Four pins on a sliding rod pull a cabinet door onto its foam seal, and each must catch its keeper while the door still stands 3 mm too far out. The pin sits in a 5 mm hole through the rod, which is 6 mm thick; measured from the rod's rear face with the door fully shut, the keeper's plate lies from 8.6 to 10.6 mm and the floor behind it at 24.6 mm. The keeper has an entry hole of 12 mm that narrows to a slot of 6.5 mm as the rod moves, each pin then takes up to 40 N along the rod's travel and 110 N along its own axis, and 1,200 a year are needed for damp plant rooms.

Sliding sideways has to become a pull, so the pin is a mushroom with a cone under its head. The cone widens from 6 to 10 mm over 3.4 mm. As the slot closes from 10 to 6.5 mm, the cone is forced through by 3.5 / 4 x 3.4 = 3.0 mm, which is the distance asked for.

The head of 10 mm enters the 12 mm hole with 1 mm all round. The shank of 6 mm runs freely in the slot, and the cone begins 10.2 mm from the rod, so it bears on the plate's far edge when the door is shut. The pin ends at 15.2 mm, well short of the floor.

A spigot of 5 x 6 mm fills the rod's hole for a plug weld. It is the weakest section: 40 x 10.6 = 424 N mm over 12.3 mm³ is 35 MPa, and the pull adds 110 / 19.6 = 6 MPa, little for S355.

All of it is round, so it is turned from bar in one clamping, then galvanised together with the rod.

CAD program (CadQuery, mm):

```python
"""Lock pin."""

import cadquery as cq

RECESS_Y = 25
DOOR_D = 16
DOOR_T = 2
DOOR_OUT = -DOOR_D / 2
DOOR_IN = DOOR_OUT + DOOR_T
ROD_T = 6
ROD_PLAY = 0.4
ROD_Y = DOOR_IN + ROD_PLAY
LOCK_PIN, LOCK_HEAD, LOCK_CONE, LOCK_HEAD_T, LOCK_SPIGOT = 6, 10, 3.4, 5, 5
KEEPER_D = 16
KEEPER_T = 2
CONE_SUNK = 0.4
LOCK_REACH = RECESS_Y - KEEPER_D + KEEPER_T - CONE_SUNK - ROD_Y - ROD_T
LOCK_PIN_OUTLINE = [  # radius and height above the rod
    (0, -ROD_T), (LOCK_SPIGOT / 2, -ROD_T), (LOCK_SPIGOT / 2, 0), (LOCK_PIN / 2, 0), (LOCK_PIN / 2, LOCK_REACH),
    (LOCK_HEAD / 2, LOCK_REACH + LOCK_CONE), (LOCK_HEAD / 2, LOCK_REACH + LOCK_HEAD_T - 1), (LOCK_HEAD / 2 - 1, LOCK_REACH + LOCK_HEAD_T), (0, LOCK_REACH + LOCK_HEAD_T)]


def turned(points):
    """An outline of (radius, z), revolved about z."""
    return cq.Workplane("XZ").polyline(points).close().revolve(360, (0, 0), (0, 1))


# its cone climbs the keeper's narrowing slot, and draws the door onto the seal from 3 away
pin = turned(LOCK_PIN_OUTLINE)

result = pin
```
